Each laser head of a weeding robot looks down through a round protective window. Design the plate that holds the window under the head and seals it against dust and splashes; 160 a year.

Datum: the beam's axis at the head's underside. The aluminium body covers x = ±48 and y = -40 to 65, with M4 threads at x = ±39, y = -30 and 55. The round mouth in it has a diameter of 66.

The window is 76.2 mm in diameter and 3 mm thick; the O-ring has an inside diameter of 72 and a 2 mm cord. The beam needs a clear circle of 68. Mud flies up from below, so also shield the cover in front of the body, to y = -76, and the optics beside it, to x = -100. The next head begins at x = -135. The window will be changed in the field.

The seal sets the depths. The window lies on a ledge in the plate, and the O-ring is pressed between the glass and the head's underside. A seat 4.6 mm deep leaves 1.6 mm for the 2 mm cord: a squeeze of 20%, set by metal contact and not by the fitter's hand.

The plate is 8 mm 6061-T6, so 3.4 mm remains under the glass. The 72 mm aperture clears the beam, and the ledge carries the window on a ring 2.1 mm wide. The seat's diameter is 76.6 mm.

The outline is laser cut, 154 × 141 mm. It runs on beyond the body to y = -76 and x = -106 as a shield, 29 mm short of the next head. Only the seat needs milling. Four 4.5 mm holes take screws from below, so the window changes with the head in place.

The model, in build123d:

```python
"""Window plate."""

from functools import cache
from build123d import *

HEAD_W = 96
HEAD_BODY_Y = (-40, 65)
COVER_DEEP = 36
HEAD_PLATE_T = 8
WINDOW_D = 76.2
WINDOW_SEAT = 4.6
APERTURE = 72
WINDOW_PLATE_X = -106
WINDOW_SCREWS = [(x, y) for x in (-39, 39) for y in (-30, 55)]
CLEAR = {3: 3.4, 4: 4.5, 4.8: 5.5, 5: 5.5, 6: 6.6, 8: 9, 10: 11, 12: 13.5}


def spot(axis, point, along):
    """A point that is given across an axis: (y, z) for x, (x, z) for y, (x, y) for z."""
    u, v = point
    return {"x": (along, u, v), "y": (u, along, v), "z": (u, v, along)}[axis]


def block(x, y, z, mode=Mode.ADD):
    with Locations(tuple(sum(span) / 2 for span in (x, y, z))):
        Box(*(abs(b - a) for a, b in (x, y, z)), mode=mode)


def boss(d, span, at=((0, 0),), axis="z", mode=Mode.ADD):
    turn = {"x": (0, 90, 0), "y": (90, 0, 0), "z": (0, 0, 0)}[axis]
    with Locations(*[spot(axis, point, sum(span) / 2) for point in at]):
        Cylinder(d / 2, abs(span[1] - span[0]), rotation=turn, mode=mode)


def holes(d, span, at=((0, 0),), axis="z"):
    boss(d, span, at, axis, Mode.SUBTRACT)


HEAD_HALF, COVER_Y = HEAD_W / 2, HEAD_BODY_Y[0] - COVER_DEEP


@cache
def make_window_plate():
    with BuildPart() as part:
        block((WINDOW_PLATE_X, HEAD_HALF), (COVER_Y, HEAD_BODY_Y[1]), (-HEAD_PLATE_T, 0))
        holes(APERTURE, (-HEAD_PLATE_T, 0))
        holes(WINDOW_D + 0.4, (-WINDOW_SEAT, 0))
        holes(CLEAR[4], (-HEAD_PLATE_T, 0), WINDOW_SCREWS)
    return part.part


result = make_window_plate()
```
